Last moving part of a painting robot: it carries the spray gun and turns it at up to 500°/s. Distances run back from the tool's mounting face.

- Tool side: ISO 9409-1-31.5-4-M5, with a 20 H7 recess, 40 mm outside and a 5 mm dowel hole.
- A fixed cap ends at 9 mm. Its 28 × 38 × 7 lip seal lies from 9 to 16 mm.
- A 25 × 41 × 8 crossed roller bearing lies from 27 to 35 mm, clamped from behind by an M25x1 nut that ends at 41 mm.
- The reducer's thin cup seats at 42 mm: boss 23 mm across, 11 mm pilot hole, six M4 clearance holes on 17 mm, two 3 mm dowels on 18.5 mm.
- Zero mark: a 2 mm groove across the flange's rim, a quarter turn counterclockwise from the 5 mm dowel hole as seen from the tool, lines up with one on the fixed nose when the axis is at zero.

Load: 5 kg, centred 50 mm ahead and 50 mm off axis; peak torque 14.8 N m. Paint and solvent in front, grease behind. 300 a year.

Flange and spindle are one piece, so no joint between them can slip or leak. Solvent rules out plain steel and the lip seal needs a hard track, so I use 420 stainless, which resists wiping and can be hardened where the seal runs. It is turned from bar, then the bearing seat and the 28 mm track are ground.

The flange is 8 mm thick and stands 1 mm clear of the cap. Behind it the neck drops to 26.2 mm, so the tap for the four M5 threads can run out beside it. The tool's screws may reach 8 mm into the flange and no further: 1 mm behind it they would cut into the fixed seal. The 28 mm track ends in a shoulder at 27 mm, and the nut pulls the bearing's inner ring against it. A relief groove separates the M25x1 thread from the ground seat.

The spindle stays solid, so solvent has no path through it. At the rear an 11 mm pilot centres the cup. Six M4 threads and two dowel holes pass on the torque.

CAD program (build123d, mm):

```python
"""Tool flange. z runs toward the tool, whose mounting face is at z = 109: a distance d back from that face is at z = 109 - d."""

import math
from collections import namedtuple
from build123d import *

def circle_of(across, angles, centre=(0, 0), start=0):
    """Points on a bolt circle: a number of them evenly spaced, or one at each angle given."""
    angles = [start + 360 * k / angles for k in range(angles)] if isinstance(angles, int) else angles
    return [(centre[0] + across / 2 * math.cos(math.radians(a)), centre[1] + across / 2 * math.sin(math.radians(a))) for a in angles]


CENTRE = (0, 0)
LEAD_IN = 0.5
SLIP = 0.03
BEARING_FIT = 0.004
PITCH = {3: 0.5, 4: 0.7, 5: 0.8, 6: 1, 8: 1.25, 10: 1, 12: 1, 20: 1, 25: 1, 28: 1, 45: 1.5, 58: 1.5}
MARK = (4, 2)
FINE_MARK = (2, 0.6)
SMALL_SEAL = (28, 38, 7)
SPINDLE_BACK = 67
TWIST_BEARING = 74
CAP_END = 100
FLANGE_FACE = 109
TWIST_ROLLER = (25, 41, 8)
CUP_PILOT = 11
CUP_OUT_SCREWS = circle_of(17, 6)
CUP_OUT_DOWELS = circle_of(18.5, 2, start=90)
FLANGE_SCREWS, FLANGE_DOWEL, FLANGE_RECESS = circle_of(31.5, 4, start=45), circle_of(31.5, 1), 20  # ISO 9409-1-31.5-4-M5
ON = (Align.CENTER, Align.CENTER, Align.MIN)
CUT = Mode.SUBTRACT
Cut = namedtuple("Cut", "kind d top bottom at rough", defaults=(0,))
Turned = namedtuple("Turned", "outside inside threads", defaults=((), ()))  # rows of (diameter, z), with a third number for a ball about z = 0


def sign(side):
    return -1 if side[0] == "-" else 1


def point(side, at, level):
    return Vector({"X": (level, at[0], at[1]), "Y": (at[0], level, at[1]), "Z": (at[0], at[1], level)}[side[-1]])


def way(side):
    return point(side, CENTRE, sign(side))


def across(side, level):
    return {"X": Plane.YZ.offset(level), "Y": Plane.XZ.offset(-level), "Z": Plane.XY.offset(level)}[side[-1]]


def seat(side, level=0, at=CENTRE, turn=0):
    """A place on that side, with its z pointing out of it."""
    return Plane(point(side, at, level), across(side, 0).x_dir, way(side)).location * Rot(0, 0, turn)


def belt_arcs(circles, inset=0):
    """Centre, radius and the two end angles of each arc of an outline."""
    leave = [math.atan2(b[1] - a[1], b[0] - a[0]) - math.acos((a[2] - b[2]) / math.dist(a[:2], b[:2])) for a, b in zip(circles, circles[1:] + circles[:1])]
    return [(c[:2], c[2] - inset, leave[k - 1], leave[k - 1] + (leave[k] - leave[k - 1]) % math.tau) for k, c in enumerate(circles)]


def belt(circles, inset=0):
    if len(circles) == 1:
        return Face(Wire.make_circle(circles[0][2] - inset, Plane(origin=circles[0][:2], x_dir=(0.6, -0.8, 0))))
    arcs = [[Vector(c) + Vector(math.cos(a), math.sin(a)) * r for a in (a0, (a0 + a1) / 2, a1)] for c, r, a0, a1 in belt_arcs(circles, inset)]
    return Face(Wire([e for arc, then in zip(arcs, arcs[1:] + arcs[:1]) for e in (Edge.make_three_point_arc(*arc), Edge.make_line(arc[2], then[0]))]))


def steps(start, *lands):
    """Rows of a stepped shaft or bore: from start, each land is (diameter, where it ends)."""
    ends = [start] + [z for _, z in lands]
    return [row for (d, z), before in zip(lands, ends) for row in ((d, before), (d, z))]


def broken(rows, bore=False):
    """The rows with a lead-in on each square edge that stands out."""
    beyond = 1000 if bore else 0
    full, out = [(beyond, rows[0][1]), *rows, (beyond, rows[-1][1])], []
    for a, b, c in zip(full, full[1:], full[2:]):
        flat, land = (a, c) if a[1] == b[1] else (c, a)
        drop = (flat[0] - b[0]) * (1 if bore else -1)
        if b[0] and flat[1] == b[1] and land[0] == b[0] and drop >= (1.9 if b[0] < 45 else 3.5) and abs(land[1] - b[1]) >= 1.9:
            edge = 0.3 if b[0] < 45 else LEAD_IN
            pair = [(b[0] + 2 * edge * (1 if bore else -1), b[1]), (b[0], b[1] + math.copysign(edge, land[1] - b[1]))]
            out += pair if flat is a else pair[::-1]
        else:
            out.append(b)
    return out


def section(rows):
    """Half the section of a round body, from rows of (diameter, z)."""
    edges = []
    for a, b in zip(rows, rows[1:] + rows[:1]):
        p, q = Vector(a[0] / 2, 0, a[1]), Vector(b[0] / 2, 0, b[1])
        if len(b) > 2:
            edges.append(Edge.make_three_point_arc(p, (p + q).normalized() * b[2], q))
        elif (p - q).length > 1e-6:
            edges.append(Edge.make_line(p, q))
    return Face(Wire(edges))


def spun(rows, mode=Mode.ADD, place=Location()):
    revolve(place * section(rows), Axis.Z.located(place), mode=mode)


def turned(shape):
    inside = [r for r in broken(shape.inside, bore=True)] if shape.inside else [(0, shape.outside[0][1]), (0, shape.outside[-1][1])]
    spun(broken(shape.outside) + inside[::-1])


def pocket(outline, top, bottom):
    return Cut("pocket", 0, top, bottom, outline)


def ream(d, top, bottom, at):
    return Cut("ream", d, top, bottom, at)


def tap(size, top, bottom, at):
    return Cut("tap", size, top, bottom, at)


def tap_through(size, top, bottom, at):
    return tap(size, top, bottom + math.copysign(2.1 * PITCH[size], bottom - top), at)


def slot(start, end, width):
    return [(*start, width / 2), (*end, width / 2)]


def zero_mark(start, end, level, size=MARK):
    """One of two grooves that line up across a joint at its zero."""
    width, depth = size
    out = math.copysign(1, level)
    return pocket(slot(start, end, width), level + out * depth * 0.7, level - out * depth)


def sides(cuts):
    """A key is a side, or (side, x, y, z) for one that is turned by those angles."""
    return [(key, Location(), work) if isinstance(key, str) else (key[0], Rot(*key[1:]), work) for key, work in cuts.items()]


def pilot_drill(cut):
    """Diameter of the drill before a tap or reamer, and how far it goes past them."""
    return (round(cut.d - PITCH[cut.d], 2), 2.5 * PITCH[cut.d]) if cut.kind == "tap" else (round(cut.d - 0.2, 1), 0.6)


def machined(cuts):
    holes = []
    for side, tilt, work in sides(cuts):
        for cut in work:
            depth = abs(cut.top - cut.bottom)
            if cut.kind in ("face", "pocket"):
                extrude(tilt * (across(side, cut.bottom) * belt(cut.at)), depth, Plane(tilt * seat(side)).z_dir, mode=CUT)
                continue
            places = [tilt * seat(side, cut.bottom, p, 7) for p in cut.at]
            if cut.kind == "spigot":
                spun([(cut.d, 0), (cut.rough, 0), (cut.rough, depth), (cut.d - 2 * LEAD_IN, depth), (cut.d, depth - LEAD_IN)], CUT, places[0])
            elif cut.kind == "bore":
                spun([(0, 0), (cut.d, 0), (cut.d, depth - LEAD_IN), (cut.d + 2 * LEAD_IN, depth), (0, depth)], CUT, places[0])
            elif cut.kind == "lead_in":
                spun([(0, -2 * LEAD_IN), (cut.d - 2 * LEAD_IN, -2 * LEAD_IN), (cut.d + 2 * LEAD_IN, 0), (0, 0)], CUT, places[0])
            elif cut.kind in ("recess", "sink"):
                with Locations(*places):
                    Cylinder(cut.d / 2, depth, align=ON, mode=CUT)
            else:
                core, past = (cut.d, 0) if cut.kind == "drill" else pilot_drill(cut)
                hole = Solid.revolve(section([(0, -past), (core, -past), (core, 0), (cut.d, 0), (cut.d, depth), (0, depth)]), 360, Axis.Z)
                holes += [place * hole for place in places]
    if holes:
        add(holes, mode=CUT)


TWIST_BEARING_END = TWIST_BEARING + TWIST_ROLLER[2]
SPINDLE_THREAD = TWIST_ROLLER[0]
SPINDLE_RELIEF = TWIST_BEARING - 1.5
FLANGE_NECK = 26.2
FLANGE_JOURNALS = [TWIST_ROLLER[0] + BEARING_FIT, SMALL_SEAL[0]]
TOOL_FLANGE_SHAPE = Turned(steps(SPINDLE_BACK - 2.5, (CUP_PILOT - SLIP, SPINDLE_BACK), (SPINDLE_THREAD, SPINDLE_RELIEF), (SPINDLE_THREAD - 1.4, SPINDLE_RELIEF + 2),
                                 (FLANGE_JOURNALS[0], TWIST_BEARING_END), (FLANGE_JOURNALS[1], CAP_END - 2.8), (FLANGE_NECK, CAP_END + 1), (40, FLANGE_FACE)),
                           steps(SPINDLE_BACK - 2.5, (0, FLANGE_FACE - 4), (FLANGE_RECESS, FLANGE_FACE)), [(SPINDLE_THREAD, SPINDLE_BACK, SPINDLE_RELIEF, True)])
TOOL_FLANGE_CUTS = {"+Z": [tap_through(5, FLANGE_FACE, CAP_END + 1, FLANGE_SCREWS), ream(5, FLANGE_FACE, FLANGE_FACE - 5, FLANGE_DOWEL)],
                    "-Z": [tap(4, SPINDLE_BACK, SPINDLE_BACK + 8, CUP_OUT_SCREWS), ream(3, SPINDLE_BACK, SPINDLE_BACK + 5, CUP_OUT_DOWELS)],
                    "+Y": [zero_mark((0, CAP_END), (0, FLANGE_FACE + 1), 20, FINE_MARK)]}
shape = TOOL_FLANGE_SHAPE
cuts = TOOL_FLANGE_CUTS

with BuildPart() as piece:
    turned(shape)
    machined(cuts or {})

result = piece.part
```
